Cherries are tipped into this trough, roll to two punches, are stoned and leave at the front. Datum: pivot axis, x forward along the floor, z square to the floor.

- Pivot: 5 mm pin through a frame boss 25 long and 13 across.
- At rest the floor's underside lies on the frame at x −21, z 14.7, and slopes 14° down forward. Punching tips it 6° more; it must fall back by its own weight.
- Punches 7 across, at y ±16.5, meet the membrane's plane at x 21.7, z 8.6; they come down along a line leaning 24° forward of z.
- In that plane, centred at x 20.7, z 9.0, a membrane 23 × 56 and its plate, 29 × 62 with its middle 3 mm further ahead, are clamped from below by a central M4 screw from above. The screw also holds a 4 mm wire stripper by an eye 12.5 across, which must not turn.
- Raised punches drop the fruit ahead of the seats, on both sides of a sleeve 21 wide, which slides parallel to the punches with its axis 33.5 mm ahead of theirs, measured square to their line.
- Fruit 18 to 25, pits 7 to 11; 230 N from the punches.
- Width up to 90. Acid juice. 20,000 a year.

An open shell with seats, spouts and lugs in one piece suits a sand casting. I use grey iron with a 3.6 mm wall, tinned all over after machining against the juice and painted outside.

The loading end reaches about 102 mm behind the pivot and the spouts about 71 ahead, so the empty trough falls back. A 6 mm wide ridge parts the fruit into two files. Each seat is a dish of 10.5 mm radius with a 14 mm hole, which passes an 11 mm pit and leaves the punch room while the trough tips. An abutment about 13 mm above the floor stops the rolling fruit. Beyond it the trough forks into two spouts that leave the sleeve's path open. The abutment leans 31° forward. With nothing under it, its lip would overhang the floor of each spout by about 6.5 mm, and the pattern couldn't be drawn from the sand. So the space under the lip is filled inside each spout, with a front face that runs from the lip down to the spout's floor along z, with 2° of draft; this adds about 10 g.

The lugs are milled to 25.6 mm apart, 0.3 a side on the boss. The stripper's eye lies in a milled seat round a tongue 4.3 wide, which keeps it from turning. Two cast pips beside the membrane's face keep the plate from turning.

The part in FreeCAD (millimetres):

```python
"""Trough."""

import math

import FreeCAD as App
import Part
from FreeCAD import Vector

DRAFT = 2
SIDE_STOCK = 1.5
M4_CLEAR = 4.5
PIVOT = Vector(-10.5, 0, 220.5)
PIVOT_D, PIVOT_W = 13, 25
PIN_L = 50
PIN_HOLE = 5
TAIL_X = -21
LEAN = 38
HEAD = App.Placement(Vector(39, 0, 203), App.Rotation(Vector(0, 1, 0), LEAN))
REACH = 33.5
STATION = 16.5
SLOPE = 14
FLOOR = 16.5
WALL = 3.6
WALL_LEAN = 4
TROUGH = App.Placement(PIVOT, App.Rotation(Vector(0, 1, 0), SLOPE))
SEAT_BACK = 1  # tipping carries the seats forward under the punches
SEATS = HEAD * App.Placement(Vector(-REACH - SEAT_BACK, 0, 0), App.Rotation())
TROUGH_SEATS = TROUGH.inverse() * SEATS
STATIONS = [(0, STATION), (0, -STATION)]
SCOOP = [
    (-79, FLOOR, 0, -38.5, 38.5, 24, 20.5),
    (-60, FLOOR, 0, -37.5, 37.5, 24, 20.5),
    (-40, FLOOR, 0, -36.5, 36.5, 24, 20.5),
    (TAIL_X, FLOOR, 0, -35.5, 35.5, 24, 20),
    (-1, FLOOR, 4, -35, 35, 24.5, 17.5),
    (19, 14.5, 16, -34.5, 34.5, 20.5, 13),
    (37, 6, 31, -33.5, 33.5, 14, 8.5),
]
SPOUT = [
    (37, 6, 31, 13, 33.5, 14, 8.5),
    (52, -5.5, 40, 15, 32.5, 9.5, 7.5),
    (65.5, -18.5, 45, 16, 31.5, 6.5, 6),
]
LUG_T, LUG_PLAY, LUG_HEEL, LUG_STEP = 5.5, 0.3, 15, 9
LUG_IN = PIVOT_W / 2 + LUG_PLAY
PIT_HOLE, SEAT_R, SEAT_Z = 14, 10.5, 12  # dished seats
DAM_T, DAM_H, RAMP_L = 7 - 1.5, 14.5, 30  # the abutment that stops rolling fruit in the seats
DAM_T = 7
RIDGE_X, RIDGE_W, RIDGE_H = -45, 6, 8.5  # the ridge that parts and brakes the fruit
PIP_X, PIP_Y, PIP_Z, PIP_ROOT, PIP_TIP, PIP_L = 14.5, 30.2, -3.5, 6, 4, 13
MEMBRANE_W = 23
WIRE_D = 4
EYE_R = 4.25
EYE_Z = 7
LEG_X = 11.5
TONGUE_X, TONGUE_W, TONGUE_H, CUTTER = 3, 4.3, 3, 5  # the eye's milled seat
EYE_FLOOR, EYE_BACK, EYE_HALF = EYE_Z - WIRE_D / 2, EYE_R + WIRE_D / 2 + 0.1, TONGUE_W / 2 + CUTTER


def placed(shape, placement):
    shape.Placement = placement * shape.Placement
    return shape


def mirrored(shape):
    return shape.mirror(Vector(0, 0, 0), Vector(0, 1, 0))


def loft(wires):
    return Part.makeLoft(wires, True, False, False, 8)


def prism_xz(points, half_width):
    corners = [Vector(x, -half_width, z) for x, z in points]
    face = Part.Face(Part.makePolygon(corners + corners[:1]))
    return face.extrude(Vector(0, 2 * half_width, 0))


def station(row):
    x, z, droop = row[:3]
    angle = math.radians(droop)
    c, s = math.cos(angle), math.sin(angle)
    return App.Placement(
        Vector(x, 0, z), App.Rotation(Vector(0, 1, 0), Vector(s, 0, c), Vector(c, 0, -s), "ZXY")
    )


def channel(row, filled=False):
    """The trough's U-shaped wall at one section, or all that lies within its middle line."""
    left, right, depth, radius = row[3:]
    lean = depth * math.tan(math.radians(WALL_LEAN))
    points = [
        Vector(left, depth, 0),
        Vector(left + lean, 0, 0),
        Vector(right - lean, 0, 0),
        Vector(right, depth, 0),
    ]
    setback = radius * math.tan(math.radians(90 - WALL_LEAN) / 2)
    edges = []
    start = points[0]
    for before, corner, after in zip(points, points[1:], points[2:]):
        a = corner + (before - corner).normalize() * setback
        b = corner + (after - corner).normalize() * setback
        inward = (a + b - corner * 2).normalize()
        middle = corner + inward * (math.hypot(radius, setback) - radius)
        edges.append(Part.LineSegment(start, a).toShape())
        edges.append(Part.Arc(a, middle, b).toShape())
        start = b
    edges.append(Part.LineSegment(start, points[-1]).toShape())
    if filled:
        edges.append(Part.LineSegment(points[-1], points[0]).toShape())
        section = Part.Wire(edges)
    else:
        section = Part.Wire(edges).makeOffset2D(WALL / 2).Wires[0]
    return placed(section, station(row))


def slot(width, placement):
    r = width / 2
    a, b = Vector(-r, -STATION, 0), Vector(-r, STATION, 0)
    c, d = Vector(r, STATION, 0), Vector(r, -STATION, 0)
    wire = Part.Wire(
        [
            Part.LineSegment(a, b).toShape(),
            Part.Arc(b, Vector(0, STATION + r, 0), c).toShape(),
            Part.LineSegment(c, d).toShape(),
            Part.Arc(d, Vector(0, -STATION - r, 0), a).toShape(),
        ]
    )
    return placed(wire, placement)


def scoop():
    """The loading end, closed by a round heel, and the two spouts."""
    x, z, _, _, half, _, radius = SCOOP[0]
    flat = half - radius - 1
    corner_axis = (Vector(x, flat, z), Vector(0, 0, 1))
    side = Part.makeBox(2, half, 2 * half, Vector(x - 1, flat, 0))
    corner = Part.Face(channel(SCOOP[0])).common(side).Faces[0]
    heel = corner.revolve(*corner_axis, 90)
    back = corner.rotated(*corner_axis, 90).extrude(Vector(0, -2 * flat, 0))
    spout = loft([channel(row) for row in SPOUT])
    return (
        loft([channel(row) for row in SCOOP])
        .fuse(heel)
        .fuse(mirrored(heel))
        .fuse(back)
        .fuse(spout)
        .fuse(mirrored(spout))
    )


def ramp():
    """The spouts' inner walls start level with the abutment, so that the fruit slides on over them."""
    width = 2 * SPOUT[-1][3] + 2 * WALL
    return placed(
        Part.makeBox(width, DAM_H, RAMP_L, Vector(-width / 2, DAM_H, -1)), station(SPOUT[0])
    )


def trough_casting():
    trough = scoop().cut(ramp())

    # Flat pad for the membrane
    lower = slot(MEMBRANE_W, TROUGH_SEATS)
    upper = slot(MEMBRANE_W + 2, App.Placement(Vector(0, 0, 9), App.Rotation()) * TROUGH_SEATS)
    pad = loft([lower, upper]).cut(loft([channel(row, filled=True) for row in SCOOP]))
    trough = trough.fuse(pad)

    # Abutment across the roots of the spouts
    root = SCOOP[-1]
    forward = station(root).Rotation.multVec(Vector(0, 0, 1))
    dam = Part.Face(channel((*root[:5], DAM_H, root[6]), filled=True))
    trough = trough.fuse(dam.extrude(forward * -DAM_T))
    toe = [
        e
        for f in trough.Faces
        if isinstance(f.Surface, Part.Plane) and (f.normalAt(0, 0) + forward).Length < 1e-4
        for e in f.Edges
        if e.CenterOfMass.x < root[0] - 1
    ]
    trough = trough.makeFillet(2, toe)

    # Filling under the abutment's lip in each spout, so that the pattern draws along z
    lip = station(root).multVec(Vector(0, DAM_H, 0))
    slant = math.tan(math.radians(DRAFT))
    mouth = Part.Face(channel((*SPOUT[0][:5], DAM_H, root[6]), filled=True))
    behind_face = prism_xz(
        [
            (0, 0),
            (lip.x + lip.z * slant, 0),
            (lip.x - DAM_H * slant, lip.z + DAM_H),
            (0, lip.z + DAM_H),
        ],
        2 * root[4],
    )
    filling = mouth.translated(forward * -1).extrude(forward * DAM_H).common(behind_face)
    trough = trough.fuse(filling).fuse(mirrored(filling))

    # Ridge down the middle, which also carries the stripper
    ridge = prism_xz(
        [
            (RIDGE_X, FLOOR + 0.5),
            (1, FLOOR + 0.5),
            (19, FLOOR - 2),
            (34, FLOOR - 8.5),
            (35.5, FLOOR - 4),
            (1, FLOOR + RIDGE_H),
        ],
        RIDGE_W / 2,
    )
    crest = Vector(1 - RIDGE_X, 0, RIDGE_H - 0.5)
    ridge = ridge.makeFillet(
        0.8, [e for e in ridge.Edges if e.tangentAt(e.FirstParameter).cross(crest).Length < 1e-3]
    )
    trough = trough.fuse(ridge)

    # Pips that keep the membrane plate from turning
    pip = Part.makeCone(PIP_TIP / 2, PIP_ROOT / 2, PIP_L)
    pip = pip.makeFillet(1, [e for e in pip.Edges if e.CenterOfMass.z < 0.01])
    for y in (PIP_Y, -PIP_Y):
        place = TROUGH_SEATS.multVec(Vector(PIP_X, y, PIP_Z))
        trough = trough.fuse(pip.translated(place))

    # Dished seats
    for x, y in STATIONS:
        dish = Part.makeSphere(SEAT_R, Vector(x, y, SEAT_Z), Vector(0, 0, 1), -55, 90, 360)
        trough = trough.cut(placed(dish, TROUGH_SEATS))

    # Lugs, with stock on their inner faces
    front, under = Vector(PIVOT_D / 2, 0, 0), Vector(-5.6, 0, -3.3)
    inner, outer = LUG_IN - SIDE_STOCK, LUG_IN + LUG_T
    flare = 1.5 * PIVOT_D * math.tan(math.radians(1))  # one degree of draft, from the height of PIVOT_D / 2
    corners = [
        Vector(-2 * LUG_HEEL, inner + flare, -PIVOT_D),
        Vector(-2 * LUG_HEEL, outer - flare, -PIVOT_D),
        Vector(-2 * LUG_HEEL, outer + flare, 2 * PIVOT_D),
        Vector(-2 * LUG_HEEL, inner - flare, 2 * PIVOT_D),
    ]
    drafted = Part.Face(Part.makePolygon(corners + corners[:1])).extrude(Vector(4 * LUG_HEEL, 0, 0))
    eye = Part.Arc(front, Vector(0, 0, -PIVOT_D / 2), under).toShape()
    web = Part.makePolygon(
        [under, Vector(-LUG_HEEL, 0, FLOOR), Vector(PIVOT_D / 2 + 0.4, 0, FLOOR), front]
    )
    lug = Part.Face(Part.Wire([eye, *web.Edges])).extrude(Vector(0, 2 * LUG_IN, 0)).common(drafted)
    lug = lug.makeFillet(1.2, [e for e in lug.Edges if e.BoundBox.ZLength > 1])
    trough = trough.fuse(lug).fuse(mirrored(lug))
    roots = App.BoundBox(-LUG_HEEL, -20, 12, 8, 20, FLOOR)
    return trough.makeFillet(2, [e for e in trough.Edges if roots.isInside(e.BoundBox)])


DAM_T = LUG_T if False else 7
trough = trough_casting()
for x, y in STATIONS:
    pit = Part.makeCylinder(PIT_HOLE / 2, SEAT_Z + 1, Vector(x, y, -1))
    trough = trough.cut(placed(pit, TROUGH_SEATS))

# Seat for the stripper's eye, which straddles a tongue and cannot turn
half, wide = TONGUE_W / 2, TONGUE_W / 2 + CUTTER / 2
end = LEG_X + CUTTER
bend_x = LEG_X + CUTTER / 2 * math.sin(math.radians(45))
bend_y = wide - CUTTER / 2 * math.cos(math.radians(45))
tongue = Part.Wire(
    [
        Part.LineSegment(Vector(TONGUE_X, -half, EYE_FLOOR), Vector(LEG_X, -half, EYE_FLOOR)).toShape(),
        Part.Arc(
            Vector(LEG_X, -half, EYE_FLOOR),
            Vector(bend_x, -bend_y, EYE_FLOOR),
            Vector(LEG_X + CUTTER / 2, -wide, EYE_FLOOR),
        ).toShape(),
        *Part.makePolygon(
            [
                Vector(LEG_X + CUTTER / 2, -wide, EYE_FLOOR),
                Vector(end, -wide, EYE_FLOOR),
                Vector(end, wide, EYE_FLOOR),
                Vector(LEG_X + CUTTER / 2, wide, EYE_FLOOR),
            ]
        ).Edges,
        Part.Arc(
            Vector(LEG_X + CUTTER / 2, wide, EYE_FLOOR),
            Vector(bend_x, bend_y, EYE_FLOOR),
            Vector(LEG_X, half, EYE_FLOOR),
        ).toShape(),
        *Part.makePolygon(
            [
                Vector(LEG_X, half, EYE_FLOOR),
                Vector(TONGUE_X, half, EYE_FLOOR),
                Vector(TONGUE_X, -half, EYE_FLOOR),
            ]
        ).Edges,
    ]
)
tongue = Part.Face(tongue).extrude(Vector(0, 0, TONGUE_H))
eye_seat = Part.makeBox(
    EYE_BACK + LEG_X + CUTTER / 2, 2 * EYE_HALF, DAM_H + 2, Vector(-EYE_BACK, -EYE_HALF, EYE_FLOOR)
)
eye_seat = eye_seat.makeFillet(CUTTER / 2, [e for e in eye_seat.Edges if e.BoundBox.ZLength > 1])
trough = trough.cut(placed(eye_seat.cut(tongue), TROUGH_SEATS))
trough = trough.cut(
    placed(Part.makeCylinder(M4_CLEAR / 2, EYE_Z + 1, Vector(0, 0, -1)), TROUGH_SEATS)
)
trough = trough.cut(
    Part.makeCylinder(PIN_HOLE / 2, PIN_L, Vector(0, -PIN_L / 2, 0), Vector(0, 1, 0))
)
trough = trough.cut(
    Part.makeBox(
        2 * LUG_HEEL, 2 * LUG_IN, LUG_STEP + PIVOT_D, Vector(-LUG_HEEL, -LUG_IN, -PIVOT_D)
    )
)

result = trough.removeSplitter()
Part.show(result)
```
